- Push key on top of a robotic mower. It passes a finger's push to a switch, lets two lamps on the board shine through, and keeps rain out (IP44).
- Datum: top of the circuit board below, on the key's axis.
- Switch: top at 5 mm, needs 3.5 N. The whole key should need more than 4 N, so that leaves and twigs don't work it.
- Shell opening: 20 mm across. The surface round it lies 14.4 mm above the board on the axis and slopes 10 degrees.
- A round collar of the shell, 26.6 to 31 mm across, ends 2 mm above the board.
- Two 6 mm bosses of the shell stand on the board, 21 mm either side of the axis, one up the slope and one down it.
- 16,000 a year.

One piece of translucent silicone can be button, spring, lamp window and seal, so nothing else is needed between shell and board. It is pressed in a shut mould that parts under the mat.

The plunger is 19 mm across, 0.5 mm clear of the opening all round. Its top slopes with the surface and stands 1.5 mm proud. A conical web, about 0.6 mm at its thinnest, joins it to the mat and adds the force above the switch's 3.5 N. A post inside ends 0.25 mm above the switch, so the key doesn't rest on it.

The mat is 1.5 mm thick. A bead on it rises another 1 mm, right under the collar; with only 2 mm of room it is squeezed by 0.5 mm and seals. Two ears with 6.4 mm holes slip over the bosses and hold the key in place.

The part in CadQuery (millimetres):

```python
"""Key. A silicone key on a thin web; a soft bead on its mat seals against the shell's collar. z = 0 lies on the key board."""

import math
import cadquery as cq

pad_z = 176.5
pad_tilt = 10
pad_thick = 0.5
key_d, key_proud, key_wall = 19, 1.5, 1.5
key_board_z, key_screw_y, key_mat, key_mat_d, key_web_d = 161, 21, 1.5, 32, 24
key_bead, key_bead_d = 1, 29  # the sealing bead on a key's mat
board_thick, switch_height, key_play = 1.6, 5, 0.25


def sin(angle):
    return math.sin(math.radians(angle))


def cos(angle):
    return math.cos(math.radians(angle))


def turned(points):
    """A half section (r, z) revolved about z."""
    return cq.Workplane("XZ").polyline(points).close().revolve(360, (0, 0, 0), (0, 1, 0))


def above(z):
    """The space above a plane that lies parallel to the pad and meets the z axis at z."""
    plane = cq.Plane(origin=(0, 0, z), xDir=(1, 0, 0), normal=(0, sin(pad_tilt), cos(pad_tilt)))
    return cq.Workplane(plane).rect(60, 60).extrude(20)


def key_room():
    """The hollow inside the plunger and web, round the post that works the switch."""
    inner, high = key_d / 2 - key_wall, pad_z - key_board_z
    room = turned([
        (0, -1),
        (key_web_d / 2, -1),
        (key_web_d / 2, key_mat),
        (key_d / 2 - 0.3, 4),
        (inner, 4),
        (inner, high + 5),
        (3, high + 5),
        (2.5, switch_height + key_play),
        (0, switch_height + key_play),
    ])
    return room.cut(above(high - board_thick - 0.5))


high = pad_z - key_board_z - board_thick + pad_thick + key_proud
key = (
    turned([
        (0, 0),
        (key_web_d / 2 + 0.9, 0),
        (key_web_d / 2 + 0.9, key_mat),
        (key_d / 2, 4.7),
        (key_d / 2, high + 5),
        (0, high + 5),
    ])
    .cut(above(high))
    .faces(">Z")
    .edges()
    .fillet(1.2)
)

mat = (
    cq.Workplane("XY")
    .circle(key_mat_d / 2)
    .extrude(key_mat)
    .union(cq.Workplane("XY").slot2D(2 * key_screw_y + 10, 10, 90).extrude(key_mat))
    .cut(
        cq.Workplane("XY")
        .pushPoints([(0, key_screw_y), (0, -key_screw_y)])
        .circle(3.2)
        .extrude(key_mat)
    )
)

bead = (
    cq.Workplane("XZ")
    .moveTo(key_bead_d / 2, key_mat)
    .slot2D(2 * key_bead, key_bead, 90)
    .revolve(360, (0, 0, 0), (0, 1, 0))
)

result = key.union(mat).union(bead).cut(key_room())
```
